A robot's wrist swings between two cheeks. On one side a gear carries it; the other side needs a fixed pivot, through which two motor leads, 5 and 4.5 mm thick with 11 mm plugs, enter the wrist. Measured outward from the fork's middle, the wrist holds a 25 × 37 × 7 mm ball bearing at 27 to 34. The cheek begins at 35.5 and has a 30 mm bore, an outer seat at 42 and four M3 threads on a 40 circle. The pivot goes in from outside, and must let the fitter take up the end play of the wrist's bearings. It sees 300 N across and 210 N along its axis. Build rate: 300 robots a year, one each.

The leads set the size here. An 18 mm bore passes the plugs and leaves room for a bush, and a 25 mm journal round it still has a 3.5 mm wall. With 300 N acting 5 mm from the cheek, bending is only about 1.3 MPa, so 6061 is strong enough and easy to turn.

The journal fits the bearing. Next to it a 28 mm shoulder stands at 34.5 mm, half a millimetre short of touching the inner ring. A shim fills that gap; the fitter picks its thickness to take out the end play, and no length needs a tight tolerance.

A 30 mm body centres the axle in the cheek. The 50 mm flange, 4 mm thick, rests on the outer seat with four M3 screws. The whole piece is 19 mm long and comes out with the gear side still bolted up. Take the tool off and prop the wrist first: without the axle it hangs on the gear side's one bearing, and its tilt loads the gear.

The part in build123d (millimetres):

```python
"""Stub axle."""

import math
from collections import namedtuple
from build123d import *

X, Y, Z = Vector(1, 0, 0), Vector(0, 1, 0), Vector(0, 0, 1)
CHEEK_IN = 35.5
WRIST_HALF = 34
PITCH = {3: 0.5, 4: 0.7, 5: 0.8, 6: 1, 10: 1, 32: 1.5, 50: 1, 70: 1}  # from M10 up these are fine threads
CLEAR = {3: 3.4, 4: 4.5, 5: 5.5, 6: 6.6}
COUNTERBORE = {3: 6, 4: 8, 5: 10, 6: 11}
PLAY = 0.03  # off the body's diameter, so that it slides into the cheek's bore
CHAMFER = 0.5
Bearing = namedtuple("Bearing", "bore od width")
WRIST_BEARING = Bearing(50, 65, 7)
STUB_BEARING = Bearing(25, 37, 7)
STUB_BODY = 30
STUB_FLANGE = 50
STUB_BORE = 18
STUB_CIRCLE = 40
STUB_SEAT = 42
STUB_FLANGE_T = 4
STUB_SHIM = 0.5  # chosen from 0.1 to 0.9 at assembly, to take the end play out of the wrist's two bearings


def polar(r, angle):
    return r * math.cos(math.radians(angle)), r * math.sin(math.radians(angle))


Holes = namedtuple("Holes", "kind spots way d depth m sink wide", defaults=(0, 0, 0))


def passing(m, spots, way, depth, sink=0, wide=0):
    return Holes("drill", spots, way, CLEAR[m], depth, m, sink, wide or COUNTERBORE[m])


def ring(count, circle, centre, way=Z, start=0):
    plane = Plane(centre, x_dir=Y if way.X else X, z_dir=way)
    return [plane.from_local_coords(polar(circle / 2, start + 360 * k / count)) for k in range(count)]


def drilled_depth(holes):
    """A blind thread or reamed hole is drilled deeper than it is cut."""
    return holes.depth + {"tap": 2 * PITCH.get(holes.m, 0), "ream": 1, "ream in a jig": 0.5}.get(holes.kind, 0)


def core_size(holes):
    return {"tap": holes.d - PITCH.get(holes.m, 0), "ream": round(holes.d - 0.2, 1)}.get(holes.kind.split()[0], holes.d)


def drill(*table):
    """Cuts the holes of a table out of the part that is being built."""
    for holes in table:
        r, core, deep = holes.d / 2, core_size(holes) / 2, drilled_depth(holes)
        mouth = [(holes.wide / 2, 0), (holes.wide / 2, -holes.sink), (r, -holes.sink)] if holes.sink else [(r, 0)]
        end = [(core, -holes.depth), (core, -deep), (0, -deep - core * math.tan(math.radians(20)))] if deep > holes.depth else [(0, -deep)]
        outline = Wire.make_polygon([(a, 0, b) for a, b in [(0, 0), *mouth, (r, -holes.depth), *end]])
        with Locations(*[Plane(spot, z_dir=holes.way) for spot in holes.spots]):
            add(Solid.revolve(Face(outline), 360, Axis.Z), mode=Mode.SUBTRACT)


Turned = namedtuple("Turned", "start outside inside chamfer mouth", defaults=((), CHAMFER, 0))


def lathe_outline(shape):
    """The half section as (r, z), up the outside and down the inside."""
    def wall(steps):
        return [(d / 2, z) for (d, end), start in zip(steps, [shape.start, *(end for _, end in steps)]) for z in (start, end)]
    corners = wall(shape.outside) + wall(shape.inside or [(0, shape.outside[-1][1])])[::-1]
    points = []
    for k, (a, b, c) in enumerate(zip(corners[-1:] + corners[:-1], corners, corners[1:] + corners[:1])):
        before, after = Vector(b) - Vector(a), Vector(c) - Vector(b)
        size = min(shape.mouth if shape.mouth and k >= 2 * len(shape.outside) else shape.chamfer, before.length / 3, after.length / 3)
        if b[0] and before.cross(after).Z > 0:
            points += [tuple(Vector(b) - before.normalized() * size)[:2], tuple(Vector(b) + after.normalized() * size)[:2]]
        else:
            points.append(b)
    return points


def turned(shape, *table):
    with BuildPart() as part:
        with BuildSketch(Plane.XZ):
            Polygon(*lathe_outline(shape), align=None)
        revolve(axis=Axis.Z)
        drill(*table)
    return part.part


BEARING_Y = WRIST_HALF - WRIST_BEARING.width
STUB_AXLE = (Turned(BEARING_Y, [(STUB_BEARING.bore, WRIST_HALF + STUB_SHIM), (28, CHEEK_IN), (STUB_BODY - PLAY, STUB_SEAT), (STUB_FLANGE, STUB_SEAT + STUB_FLANGE_T)], [(STUB_BORE, STUB_SEAT + STUB_FLANGE_T)]),
             passing(3, ring(4, STUB_CIRCLE, (0, 0, STUB_SEAT + STUB_FLANGE_T), Z, 45), Z, STUB_FLANGE_T))

result = turned(*STUB_AXLE)
```
